The barrel of a disposable 5 mL syringe tip holds the reagent of a repeating pipette, whose piston must push out 100 µL, within 0.5%, for each 1 mm it moves. Measured from the underside of its flange, which slides sideways into the handle's groove and must be 24 mm across and 4 mm thick, the tip rests on a ledge outside a 22 mm opening, behind a 0.2 mm ridge that the flange rides over on its way in, under a spring of 19 N; the piston enters from above with a lip 11.44 mm across, works from 14.8 to 65.3 mm down, and ends in a shallow cone 0.5 mm below its lip; and a nozzle must reach into tubes and wells within 150 mm. It holds water or ethanol at 15 to 40 °C, should show its filling by the millilitre, and must stand 50 N on the piston with the nozzle blocked; 20,000 are needed a year.

A dose of 100 µL a millimetre asks for 100 mm², a bore of 11.28 mm. Half a per cent of that area is only 0.028 mm on the diameter. Even 0.25° of draft would widen the 68 mm bore by 0.6 mm, so one polished core forms it with no draft.

Medical PP suits water and ethanol, is clear enough to read through, and injection moulds with a thin wall, here 0.9 mm. With the nozzle blocked, 50 N makes 0.5 MPa. At the millilitre marks, cut 0.15 mm deep and 10 mm apart, the hoop stress is 0.5 × 5.64 / 0.76 = 3.7 MPa.

A solid 4 mm flange would cool slowly and sink. I use a 1.2 mm disc with a thin rim, 4 mm deep, that sits on the ledge, and brace the disc with four ribs. The mouth flares by 0.4 mm a side to lead the piston's lip in. The floor is a shallow cone that follows the piston's end. Below it the nozzle is 47 mm long, with a 0.8 mm orifice.

CAD program (OpenSCAD, mm):

```openscad
// Tip barrel. Its origin lies at the nozzle's end.

$fn = 96;

FOOT = 110;  // the handle's underside above the nozzle's end; its ledge lies LEDGE higher
PITCH = 1;
BORE = 2 * sqrt(100 / PITCH / PI);  // 100 microlitres for each PITCH that the piston moves
LEDGE = 3.5;
RIDGE_H = 0.2;
FLANGE_D = 24;
FLANGE_T = 4;
BARREL_D = 13.1;
TICK_ARC = 60;
// from the nozzle's end
BARREL_Z = 47;
NOZZLE_D = [2.7, 5.8];
PISTON_Z = 48.2;

top = FOOT + LEDGE + FLANGE_T;
r = BARREL_D / 2;
rim = FLANGE_D / 2;

// A piece of a ring about Z, centred on a direction.
module sector(r0, r1, z0, z1, direction, width) {
    rotate([0, 0, direction - width / 2])
        rotate_extrude(angle = width)
            translate([r0, z0])
                square([r1 - r0, z1 - z0]);
}

module body() {
    rotate_extrude()
        polygon([
            [0.4, 0], [0.8, 0],
            [NOZZLE_D[0] / 2, 2], [NOZZLE_D[1] / 2, BARREL_Z - 0.6],
            [r - 0.5, BARREL_Z], [r, BARREL_Z + 0.6], [r, top - 6.5],
            [r + 0.4, top - 6.2], [r + 0.5, top - 1.2],
            [rim - 1.4, top - 1.2], [rim - 1.3, top - FLANGE_T],
            [rim - 0.05, top - FLANGE_T], [rim, top - 0.5], [rim - 0.5, top],
            [BORE / 2 + 0.4, top], [BORE / 2, top - 1.5],
            [BORE / 2, PISTON_Z - RIDGE_H],
            [NOZZLE_D[1] / 2 - 0.8, BARREL_Z + 0.4],
            [NOZZLE_D[0] / 2 - 0.65, 2]
        ]);
}

module rib() {
    rotate([90, 0, 0])
        linear_extrude(height = 0.8, center = true)
            polygon([
                [r - 0.3, top - 12], [9.3, top - FLANGE_T],
                [9.5, top - 1], [r - 0.3, top - 1]
            ]);
}

difference() {
    union() {
        body();
        for (direction = [30 : 90 : 300])
            rotate([0, 0, direction])
                rib();
    }
    // A tick for each millilitre
    for (ml = [0 : 5]) {
        z = PISTON_Z + ml * 10 * PITCH;
        sector(r - 0.15, r + 1, z - 0.2, z + 0.2, 0, TICK_ARC);
    }
}
```
